This is the bottom of a folding hexacopter's body: it ties six arm hinges to the landing gear and the battery bay. 300 a year, for dry outdoor use. Positions are x, y in mm from its centre.
- Above, six hinges at 30°, 90° and so on. Each has M2.5 threads at radii 79 and 104, 10.75 either side of its arm's line, and is 26 wide.
- Below, four landing struts at (±45.5, ±73). Each foot has M3 threads at ±13.25, ±12.5 round that point.
- M3 pillars above at (±40, ±31), M3 battery posts below at (±59, ±41), and a battery plug above with M3 threads at (-92, ±8).
- Folded arms hang 111 from the centre, and the plate must stay inside them.
- A hinge pushes or pulls with 480 N in the plate's plane. A 3 g landing puts 40 N and 5.2 N·m into each strut's foot.
- Low mass matters.

Everything here is a flat pattern of holes, so the plate is routed and drilled from 2 mm phenolic laminate. That needs no tooling, and it keeps the mass low.

Six tabs, 29 mm wide, carry the 26 mm hinges. They end 110 mm from the centre, 1 mm short of the hanging arms. Between them the outline runs inward, but stays wide over the strut feet. Its corners are rounded, which suits the router.

Hinge holes are 2.9 mm and the M3 holes 3.4 mm. Those are medium fits, because each pattern must meet another piece's threads. One hinge's 480 N, shared by four screws, presses 120 N / (2.5 × 2 mm) = 24 MPa on the laminate.

The strut feet are the weak spot. I estimate 87 MPa there in a 3 g landing, against about 100 MPa for the laminate, so a drop test must decide. Two curved slots, 3 mm wide, complete the pattern.

CAD program (CadQuery, mm):

```python
"""Lower plate."""

import math
import cadquery as cq

ARM_ANGLES = range(30, 390, 60)
PLATE_T = 2
M3_FREE, M25_FREE = 3.4, 2.9        # ISO 273 medium, where a pattern must meet another piece's
CORNERS = [(-1, -1), (1, -1), (1, 1), (-1, 1)]
PLATE_D, TAB_W = 220, 29
PLATE_SIDE = [(20, 100, 8), (36, 92, 15), (61, 92, 5)]   # corners (x, y, radius) between two hinge tabs, over a strut
PLATE_END = [(100, 30, 10), (104, 18, 10)]
HINGE_SCREW_R, HINGE_SCREW_Y = (79, 104), 10.75
PILLAR_AT = (40, 31)
SWEEP, SWEEP_W = [(-52, -2), (-35, 17), (-8, 29)], 3     # curved slots of the lower plate
BATTERY_POST_AT = (59, 41)
INLET_X = -92
INLET_SCREW_Y = 8
STRUT_AT = (45.5, 73)
FLANGE_SCREW_AT = (13.25, 12.5)


def turned(x, y, angle):
    a = math.radians(angle)
    return x * math.cos(a) - y * math.sin(a), x * math.sin(a) + y * math.cos(a)


def four(at):
    return [(sx * at[0], sy * at[1]) for sx, sy in CORNERS]


def all_round(quarter):
    """The corners of an outline that is symmetric about both axes, from those of its first quarter."""
    half = quarter + [(-x, y, r) for x, y, r in reversed(quarter)]
    return half + [(-x, -y, r) for x, y, r in half]


def outline(corners, thickness):
    """A plate through corners (x, y, radius)."""
    body = cq.Workplane("XY").polyline([c[:2] for c in corners]).close().extrude(thickness)
    for x, y, r in corners:
        if r:
            body = body.edges(cq.selectors.NearestToPointSelector((x, y, thickness / 2))).fillet(r)
    return body


def arc_slot(points, width, depth):
    """A round-ended slot along the arc through three points."""
    arc = cq.Edge.makeThreePointArc(*[cq.Vector(x, y, 0) for x, y in points])
    center, radius = arc.arcCenter(), arc.radius()

    def beside(distance):
        k = (radius + distance) / radius
        return [(center.x + k * (x - center.x), center.y + k * (y - center.y)) for x, y in points]

    outer, inner = beside(width / 2), beside(-width / 2)
    return (
        cq.Workplane("XY")
        .moveTo(*outer[0])
        .threePointArc(outer[1], outer[2])
        .tangentArcPoint(inner[2], relative=False)
        .threePointArc(inner[1], inner[0])
        .tangentArcPoint(outer[0], relative=False)
        .close()
        .extrude(depth)
    )


HINGE_HOLES = [turned(r, s * HINGE_SCREW_Y, a) for a in ARM_ANGLES for r in HINGE_SCREW_R for s in (-1, 1)]
FLANGE_HOLES = [(x + dx, y + dy) for x, y in four(STRUT_AT) for dx, dy in four(FLANGE_SCREW_AT)]
INLET_FEET = [(0, -INLET_SCREW_Y), (0, INLET_SCREW_Y)]
INLET_HOLES = [(INLET_X + x, y) for x, y in INLET_FEET]
TABS = [(*turned(PLATE_D / 2, s * TAB_W / 2, 30), 2) for s in (-1, 1)]
PLATE_OUTLINE = all_round(PLATE_END[::-1] + TABS + PLATE_SIDE[::-1] + [(TAB_W / 2, PLATE_D / 2, 2)])

plate = outline(PLATE_OUTLINE, PLATE_T)
for side in (-1, 1):
    plate = plate.cut(arc_slot([(side * x, side * y) for x, y in SWEEP], SWEEP_W, PLATE_T))

result = (
    plate.faces(">Z")
    .workplane(origin=(0, 0, PLATE_T))
    .pushPoints(HINGE_HOLES)
    .hole(M25_FREE)
    .pushPoints(four(PILLAR_AT) + four(BATTERY_POST_AT) + FLANGE_HOLES + INLET_HOLES)
    .hole(M3_FREE)
)
```
